We need the front frame of a touch-screen housing on a reception robot. Datum: the centre of the glass's front face; u across, v up, w towards the visitor.

The bought display has glass of 165 × 100 mm with a lit area of 154 × 86. Four ears have 3.6 mm holes on 157 × 115, front faces at w −6.5. A self-adhesive foam gasket, 1.5 mm thick, seals the glass and should be squeezed to 1 mm.

The frame ends at w −10.5, and the rear cover's rim lies at w −11, which leaves a seam of 0.5 mm. There the cover's outline is 200 × 149 with bowed sides, centred at v 2, and its tongue stands 3.1 mm inside that outline. M3 screws come from behind, through cover and ears. Three plugs enter from the right at w −11.5: 19 × 9 mm at v 29, 10 × 7 at v 11, and 7 round at v −4.

Visitors press the glass with 5 N, and children handle the edges. 100 a year.

The display has to be located, sealed and clamped from behind with no screw in sight. Sintered PA12 suits a curved skin with bosses inside at this number; it is smoothed and painted.

The wall is 2.5 mm. Its inner face lies 1 mm in front of the glass, which squeezes the gasket by a third. Four 8 mm bosses reach back to the ears and hold M3 inserts, so ears and rear cover are clamped by the same four screws. A press on the glass then goes back into the rear cover, away from the inserts.

Rails 2 mm thick stand 0.5 mm outside the glass on all four sides and centre it before the screws go in. The opening is 154 × 84 mm, so it hides 1 mm of the lit area at top and bottom. Its edge is bevelled by 1.5 mm.

Outside, the frame slopes in by 11 mm towards the front, which leaves no square edge for hands. The plug openings cross the joint, so the frame has only notches in its rear edge.

The part in CadQuery (millimetres):

```python
"""Screen bezel. w = 0 is its own front face; the datum, the glass's front face, lies at w = -3.5."""

import math
import cadquery as cq

PLAY = 0.3
ROOT, RIB = 1, 2                               # an insert's hole runs ROOT deeper than the insert; a rail is RIB thick
THROUGH = 130                                  # longer than any cut
INSERT_D, INSERT_L, INSERT_HOLE = 4, 4, 6
HOUSING_CORNER, HOUSING_BOW, HOUSING_BLEND, HOUSING_RISE = (93, 68), (104, 79), 19, 2
HOUSING_SPLIT = 14
BEZEL_ROWS = [(-HOUSING_SPLIT, 0), (-10, 0.5), (-5, 3.5), (-1.5, 8), (0, 11)]  # w, inset
OPENING, OPENING_BEVEL, BEZEL_WALL = (154, 84), 1.5, 2.5
GLASS = (165, 100)
DISPLAY_W = -10
DISPLAY_EARS = (157, 115)
RAILS, RAIL_H, RAIL_PLAY = (120, 60), 4, 0.5
PLUG_W, VIDEO_V, TOUCH_V, AUDIO_V, PLUG_WAYS = -15, 29, 11, -4, [(21, 10), (11, 8), (9, 8)]
LEG_D = 8


def grid(size, centre=(0, 0)):
    return [(centre[0] + sx * size[0] / 2, centre[1] + sy * size[1] / 2) for sy in (-1, 1) for sx in (-1, 1)]


def even(rows, count=12):
    """Rows at even steps on curves through the given ones, so that a loft doesn't bulge."""
    steps = [math.hypot(b[0] - a[0], max(abs(v - u) for u, v in zip(a[1:], b[1:]))) for a, b in zip(rows, rows[1:])]
    rates = [[(v - u) / h for u, v in zip(a, b)] for a, b, h in zip(rows, rows[1:], steps)]
    slopes = [rates[0], *([2 * p * q / (p + q) if p * q > 0 else 0 for p, q in zip(a, b)] for a, b in zip(rates, rates[1:])), rates[-1]]
    out = []
    for i in range(count):
        s, k = i * sum(steps) / (count - 1), 0
        while k < len(steps) - 1 and s > steps[k]:
            s, k = s - steps[k], k + 1
        t, h = s / steps[k], steps[k]
        out.append([(1 + 2 * t) * (1 - t) ** 2 * a + t * (1 - t) ** 2 * h * p + t * t * (3 - 2 * t) * b + t * t * (t - 1) * h * q
                    for a, b, p, q in zip(rows[k], rows[k + 1], slopes[k], slopes[k + 1])])
    return out


def blended(w, corners, inset=0):
    """An outline through corners (u, v, blend), counter-clockwise; a corner with no blend bows the side between two others."""
    count, points, blends = len(corners), [], []
    for k, (u, v, blend) in enumerate(corners):
        here = cq.Vector(u, v, w)
        a = (here - cq.Vector(*corners[k - 1][:2], w)).normalized()
        b = (cq.Vector(*corners[(k + 1) % count][:2], w) - here).normalized()
        points.append(here + cq.Vector(0, 0, 1).cross(a + b) * (inset / (1 + a.dot(b))))
        blends.append(blend and blend - inset * a.cross(b).z / (1 + a.dot(b)))

    def joint(i, j):
        i, j = (i, j) if blends[i] else (j, i)
        return points[i] + (points[j] - points[i]).normalized() * blends[i]

    return cq.Wire.assembleEdges(
        [cq.Edge.makeBezier([joint((k - 1) % count, k), points[k], joint(k, (k + 1) % count)]) for k in range(count)]
    )


def housing_section(w, inset):
    (u, v), (bow_u, bow_v), r = HOUSING_CORNER, HOUSING_BOW, HOUSING_BLEND
    corners = [(bow_u, 0, 0), (u, v, r), (0, bow_v, 0), (-u, v, r), (-bow_u, 0, 0), (-u, -v, r), (0, -bow_v, 0), (u, -v, r)]
    return blended(w, corners, inset).translate(cq.Vector(0, HOUSING_RISE, 0))


def rounded(width, height, radius):
    return cq.Sketch().rect(width, height).vertices().fillet(radius)


def depth(w):
    return w * (HOUSING_SPLIT + 1 - BEZEL_WALL) / HOUSING_SPLIT - BEZEL_WALL


outside = cq.Solid.makeLoft([housing_section(*row) for row in even(BEZEL_ROWS, 8)])
inside = cq.Solid.makeLoft(
    [housing_section(depth(w), inset * 0.85 + BEZEL_WALL) for w, inset in even(BEZEL_ROWS, 8)]
)
bezel = cq.Workplane(obj=outside).cut(cq.Workplane(obj=inside))

bevel = (
    cq.Workplane("XY")
    .placeSketch(
        rounded(OPENING[0] + 2 * OPENING_BEVEL, OPENING[1] + 2 * OPENING_BEVEL, 1 + OPENING_BEVEL),
        rounded(*OPENING, 1).moved(cq.Location(cq.Vector(0, 0, -OPENING_BEVEL))),
    )
    .loft(ruled=True)
)
opening = cq.Workplane("XY").placeSketch(rounded(*OPENING, 1)).extrude(-BEZEL_WALL)
bezel = bezel.cut(bevel).cut(opening)

# bosses under the display's ears, and rails that locate its glass
boss = (
    cq.Workplane("XZ")
    .polyline([
        (0, 0),
        (LEG_D / 2, 0),
        (LEG_D / 2, INSERT_HOLE),
        (LEG_D / 4, INSERT_HOLE + RIB),
        (0, INSERT_HOLE + RIB),
    ])
    .close()
    .revolve(360, (0, 0), (0, 1))
)
for x, y in grid(DISPLAY_EARS):
    bezel = bezel.union(boss.translate((x, y, DISPLAY_W)))
inserts = (
    cq.Workplane("XY", origin=(0, 0, DISPLAY_W))
    .pushPoints(grid(DISPLAY_EARS))
    .circle(INSERT_D / 2)
    .extrude(INSERT_L + ROOT)
)
bezel = bezel.cut(inserts)

rail_u = (GLASS[0] + RIB + 2 * RAIL_PLAY) / 2
rail_v = (GLASS[1] + RIB + 2 * RAIL_PLAY) / 2
rails = (
    cq.Workplane("XY", origin=(0, 0, PLAY - BEZEL_WALL))
    .pushPoints([(0, -rail_v), (0, rail_v)])
    .rect(RAILS[0], RIB)
    .extrude(-RAIL_H)
)
side_rails = (
    cq.Workplane("XY", origin=(0, 0, PLAY - BEZEL_WALL))
    .pushPoints([(-rail_u, 0), (rail_u, 0)])
    .rect(RIB, RAILS[1])
    .extrude(-RAIL_H)
)
bezel = bezel.union(rails).union(side_rails)

# openings for the three plugs in the housing's right side
for v, size in zip((VIDEO_V, TOUCH_V, AUDIO_V), PLUG_WAYS):
    way = (
        cq.Workplane("YZ", origin=(GLASS[0] / 2, v, PLUG_W))
        .rect(*size)
        .extrude(THROUGH)
        .edges("|X")
        .fillet(2)
    )
    bezel = bezel.cut(way)

result = bezel
```
